A polished tube stands on top of a robot's pedestal and guides a cable that slides through it as the arm turns. Your piece is what it stands on. Datum: the tube's axis on the pedestal's top.

The tube is 50 mm outside with a 2 mm wall, and with its flared mouth it rises to 227 mm. The pedestal has a 46 mm opening under it and three M4 threads on a 68 mm circle, one of them at 90°. Their cap heads are 7 mm across and are turned with an angled key, because the 70 mm mouth overhangs them. The cable drags the mouth sideways with up to 20 N in any direction. Its path must have no step inside. The area is wiped down often. 300 a year.

Tube and foot become one polished piece by welding, so the foot is of stainless 304 like most cleanroom fittings: a disc 3 mm thick, cut by laser.

Its centre hole is 46 mm, equal to the tube's bore and the opening below, so the cable meets no step. The disc is 82 mm across. Between the tube and the screw heads, 34 − 3.5 − 25 = 5.5 mm is left for the weld and the key, and 3.5 mm of metal remains outside the heads.

The diameter also resists tipping. The cable's drag makes 20 N × 227 mm = 4.5 Nm. About the far rim, a single screw has a lever of 41 + 34 = 75 mm and pulls with 60 N, which M4 holds easily. The holes are 4.5 mm, for a little adjustment over the opening.

CAD program (FreeCAD, mm):

```python
"""Funnel foot."""

import math
import FreeCAD as App
import Part
from FreeCAD import Vector

CLEAR = {3: 3.4, 4: 4.5, 5: 5.5, 6: 6.6, 8: 9, 10: 11, 16: 17.5}
MIDDLE = ((0, 0),)


def polar(radius, angle):
    return radius * math.cos(math.radians(angle)), radius * math.sin(math.radians(angle))


def bolt_circle(diameter, count, start=None):
    return [polar(diameter / 2, (180 / count if start is None else start) + 360 * k / count) for k in range(count)]


FUNNEL_D = 50
FUNNEL_WALL = 2
FUNNEL_FOOT = 3
FUNNEL_SCREWS = bolt_circle(68, 3, 90)


def pierce(shape, spots, d):
    return shape.cut([Part.makeCylinder(d / 2, FUNNEL_FOOT + 2, Vector(x, y, -1)) for x, y in spots])


foot = Part.makeCylinder(41, FUNNEL_FOOT)
foot = pierce(foot, MIDDLE, FUNNEL_D - 2 * FUNNEL_WALL)
foot = pierce(foot, FUNNEL_SCREWS, CLEAR[4])

result = foot
Part.show(result)
```
